- Hidden inside a lampshade: ties shade and lampholder to the two screws on which the shade tilts.
- Datum: the tilt axis, at the shade's centreline; up is toward the closed end.
- The shade's closed end is 23.7 mm up inside. Its neck is 41.5 mm across inside, with a 2.2 mm corner radius.
- An M10 tube with two flats, 9 mm apart, passes through the closed end and must not turn. A 14 mm hexagon nut, 3 mm thick, clamps from below.
- The lampholder is 31 mm across from 4.5 mm above the axis to 7.5 mm below it.
- M3 screws come in along the axis from both sides, with their tips 16.5 mm from the centre. Each pulls with about 300 N.
- Spacers rest on the outer faces, 19.7 mm from the centre. Each has a slot, 8.8 mm wide and 1.8 mm deep, that must be kept from turning.
- 1.3 N m about the axis; 30,000 a year.

What is needed is a small stiff U with threads in its legs. Steel strip, 2.28 mm thick, is pierced, collared, tapped and bent in a progressive die, then zinc plated, as nobody sees it.

The legs are 8.6 mm wide, to fit the spacers' slots with 0.2 mm of play. The floor widens to 18 mm under the nut, where the hole for the tube takes out the middle. That hole has flats 9.2 mm apart, so the lampholder cannot twist on its leads.

The sheet alone gives an M3 thread less than five turns. Drawn collars add 0.6 mm on the inside, for 2.9 mm of thread and nearly six turns. They end 16.8 mm from the centre and clear the lampholder by 1.3 mm, so they could not be much longer.

The bends have a 1.5 mm inside radius, and the outside corners clear the shade's.

The model, in CadQuery:

```python
"""Holder bracket. Its floor lies under the shade's top and keys the holder's nipple; the legs are tapped M3 for the knurled screws.

Drawn upside down: z = 0 is the floor's outer face, which lies against the shade's closed end, and z runs down to the tilt axis at BRACKET_DEEP.
"""

import cadquery as cq

THREAD = 10
SHADE_TOP = 24.5
SHADE_T = 0.76
STRIP_T = 2.28
BRACKET_W, BRACKET_BEND, BRACKET_FACE, BRACKET_TIP, BRACKET_END = 8.6, 1.5, 19.7, 6, 2
BRACKET_SEAT = (9, 5), (BRACKET_W / 2, 11)  # corners of the wide middle
BRACKET_DEEP, BRACKET_COLLAR = SHADE_TOP - SHADE_T, 0.6  # drawn collars of the M3 threads
KNOB_SCREW = 3
STEM_FLATS = 9
STEM_PLAY = 0.2


def u_strip(half_span, depth, past, bend, width):
    """A U of strip: its outer floor on z = 0, legs at +-y that run past the pivots at z = depth."""
    outer = (
        cq.Workplane("XY")
        .box(width, 2 * half_span, depth + past, centered=(True, True, False))
        .edges("|X and <Z")
        .fillet(bend + STRIP_T)
    )
    inner = (
        cq.Workplane("XY", origin=(0, 0, STRIP_T))
        .box(2 * width, 2 * (half_span - STRIP_T), depth + past, centered=(True, True, False))
        .edges("|X and <Z")
        .fillet(bend)
    )
    return outer.cut(inner)


def stem(height, play=0):
    flats = cq.Workplane("XY").rect(STEM_FLATS + play, 2 * THREAD).extrude(height)
    return cq.Workplane("XY").circle((THREAD + play) / 2).extrude(height).intersect(flats)


bracket = (
    u_strip(BRACKET_FACE, BRACKET_DEEP, BRACKET_TIP, BRACKET_BEND, BRACKET_W)
    .edges("|Y and >Z")
    .fillet(BRACKET_END)
)

side = [(x, -y) for x, y in BRACKET_SEAT[::-1]] + list(BRACKET_SEAT)
seat = cq.Workplane("XY").polyline(side + [(-x, -y) for x, y in side]).close().extrude(STRIP_T)
bracket = bracket.union(seat).cut(stem(STRIP_T, STEM_PLAY))

for side in (1, -1):
    collar = (
        cq.Workplane("XZ", origin=(0, side * (BRACKET_FACE - STRIP_T), BRACKET_DEEP))
        .circle((KNOB_SCREW + STRIP_T) / 2)
        .extrude(side * BRACKET_COLLAR)
    )
    bracket = bracket.union(collar)

screw_holes = (
    cq.Workplane("XZ", origin=(0, 0, BRACKET_DEEP))
    .circle(KNOB_SCREW / 2)
    .extrude(BRACKET_FACE + 1, both=True)
)

result = bracket.cut(screw_holes)
```
